Two cams on an upright shaft set the spring load of an arm support. The housing holds the shaft's lower end; this part holds the upper one.

Datum: shaft axis at the housing's rim; springs pull toward −x; mm.
- Shaft bush: 12 outside, 5 long with its 18 × 1 flange. The flange lies under this part, at z 13.6 to 14.6.
- Cams sweep a radius of 17 up to z 12.4 and must turn freely.
- On the rim: 3 mm dowels at (−16, ±19.2), standing 3.5 proud; M3 threads at (−10, ±19.2), for M3 × 20 screws.
- Above: a sponge ring, 17 across and 3 thick, squeezed by about a third against the cover at z 20.7.
- The springs pull 660 N at z 6.7; about half reaches this bush.
- Quantity: 1,000 a year, inside a sealed box.

About 320 N pulls the bush sideways, some 17 mm above the rim. The part is therefore a small table: a 4 mm top on two legs, milled from 7075-T6. Leg faces, dowel holes and bush seat are cut in one set-up, which keeps the shaft square.

Each leg is 8 mm wide but 14 mm long in the direction of pull, and just clears the cams. Half the load, 160 N, bends it with 2.7 N·m, which is only about 16 MPa at its foot, with the round ends and both holes taken off.

The pull tips each leg about its spring-side edge. The screw sits on the far side of the dowel, 10 mm from that edge, so it holds with about 270 N.

The top is two tapered arms that meet round the 12 mm seat. Its upper face, at z 18.6, leaves 2.1 mm for the 3 mm ring. The screw heads are sunk below it.

The model, in CadQuery:

```python
"""Cam bridge. Here the shaft axis stands at x = 216, y = 0, and the housing's rim lies at z = 15."""

import math
import cadquery as cq

FLOAT = 0.2  # end play
LEAD = 0.4  # lead-in of seats, bores and shaft ends
CLEAR = {2.5: 2.9, 3: 3.4, 4: 4.5, 5: 5.5}  # ISO 273, medium
REAMED = (0.2, 0.6)  # a reamed hole is drilled so much smaller, and deeper if it is blind
BUSH_FLANGE = 1
RIM_Z = 15
BRIDGE_SCREW_Z = 29.8
LEG_W = 8
DOWEL_D = 3
CRANK_Z = 14.5
CRANK_T = 3
BRACKET_T = 8
HOOK_SLOT = 3.8
SPRING_Z = CRANK_Z + CRANK_T + FLOAT + BRACKET_T / 2
CAM_X = 216
CAM_T = 3.8
CAM_STACK = HOOK_SLOT + 2 * CAM_T
CAMSHAFT_D = 10
CAM_COLLAR = (14, 1)
CAM_BRIDGE_Z, CAM_BRIDGE_T = SPRING_Z + CAM_STACK / 2 + CAM_COLLAR[1] + FLOAT + BUSH_FLANGE, 4
CAM_LEG = (200, 206, 19.2)  # dowel, screw, to each side
BOSS_R = 9


def sin(angle):
    return math.sin(math.radians(angle))


def cos(angle):
    return math.cos(math.radians(angle))


def polar(radius, angle, about=(0, 0)):
    return (about[0] + radius * cos(angle), about[1] + radius * sin(angle))


def tangent_angle(spot, side):
    """The direction in which the tangent of a leg's end and the boss touches both circles."""
    heading = math.degrees(math.atan2(-spot[1], CAM_X - spot[0]))
    spread = math.degrees(math.acos((LEG_W / 2 - BOSS_R) / math.dist(spot, (CAM_X, 0))))
    return heading + side * spread


def mirrored(point):
    return (point[0], -point[1])


CAM_DOWELS, CAM_SCREWS = ([(x, side * CAM_LEG[2]) for side in (-1, 1)] for x in CAM_LEG[:2])
CAM_BRIDGE_TOP = CAM_BRIDGE_Z + CAM_BRIDGE_T

# outline of the bridge, from the notch between the arms round to the boss
dowel, screw = CAM_DOWELS[1], CAM_SCREWS[1]
left = tangent_angle(dowel, -1) + 360
right = tangent_angle(screw, 1)
notch = (CAM_X + BOSS_R / cos(left), 0)
d1, d2, d3 = (polar(LEG_W / 2, angle, dowel) for angle in (left, (left + 90) / 2, 90))
s1, s2, s3 = (polar(LEG_W / 2, angle, screw) for angle in (90, (90 + right) / 2, right))
boss = polar(BOSS_R, right, (CAM_X, 0))

plate = (
    cq.Workplane("XY", origin=(0, 0, CAM_BRIDGE_Z))
    .moveTo(*notch)
    .lineTo(*d1)
    .threePointArc(d2, d3)
    .lineTo(*s1)
    .threePointArc(s2, s3)
    .lineTo(*boss)
    .threePointArc((CAM_X + BOSS_R, 0), mirrored(boss))
    .lineTo(*mirrored(s3))
    .threePointArc(mirrored(s2), mirrored(s1))
    .lineTo(*mirrored(d3))
    .threePointArc(mirrored(d2), mirrored(d1))
    .close()
    .extrude(CAM_BRIDGE_T)
    .edges("|Z")
    .edges(cq.selectors.NearestToPointSelector((notch[0], 0, CAM_BRIDGE_Z + CAM_BRIDGE_T / 2)))
    .fillet(5)
)

legs = (
    cq.Workplane("XY", origin=(0, 0, RIM_Z))
    .pushPoints([((CAM_LEG[0] + CAM_LEG[1]) / 2, side * CAM_LEG[2]) for side in (-1, 1)])
    .slot2D(CAM_LEG[1] - CAM_LEG[0] + LEG_W, LEG_W)
    .extrude(CAM_BRIDGE_Z - RIM_Z)
)

# planes that look down, for the holes drilled from below
under_plate = cq.Workplane(cq.Plane(origin=(0, 0, CAM_BRIDGE_Z), xDir=(1, 0, 0), normal=(0, 0, -1)))
under_legs = cq.Workplane(cq.Plane(origin=(0, 0, RIM_Z), xDir=(1, 0, 0), normal=(0, 0, -1)))

bridge = plate.union(legs)

# bush seat
bridge = (
    bridge.copyWorkplane(under_plate)
    .pushPoints([(CAM_X, 0)])
    .cskHole(CAMSHAFT_D + 2, CAMSHAFT_D + 2 + 2 * LEAD, 90)
)

# dowels
bridge = (
    bridge.copyWorkplane(under_legs)
    .pushPoints(CAM_DOWELS)
    .cskHole(DOWEL_D + 0.03, DOWEL_D + 0.6, 90, depth=4.5)
)
bridge = (
    bridge.copyWorkplane(under_legs)
    .pushPoints(CAM_DOWELS)
    .circle(round(DOWEL_D + 0.03 - REAMED[0], 1) / 2)
    .cutBlind(-(4.5 + REAMED[1]))
)

# screws and screw heads
bridge = (
    bridge.copyWorkplane(cq.Workplane("XY", origin=(0, 0, CAM_BRIDGE_TOP)))
    .pushPoints(CAM_SCREWS)
    .cboreHole(CLEAR[3], 6, CAM_BRIDGE_TOP - BRIDGE_SCREW_Z)
)

result = bridge
```
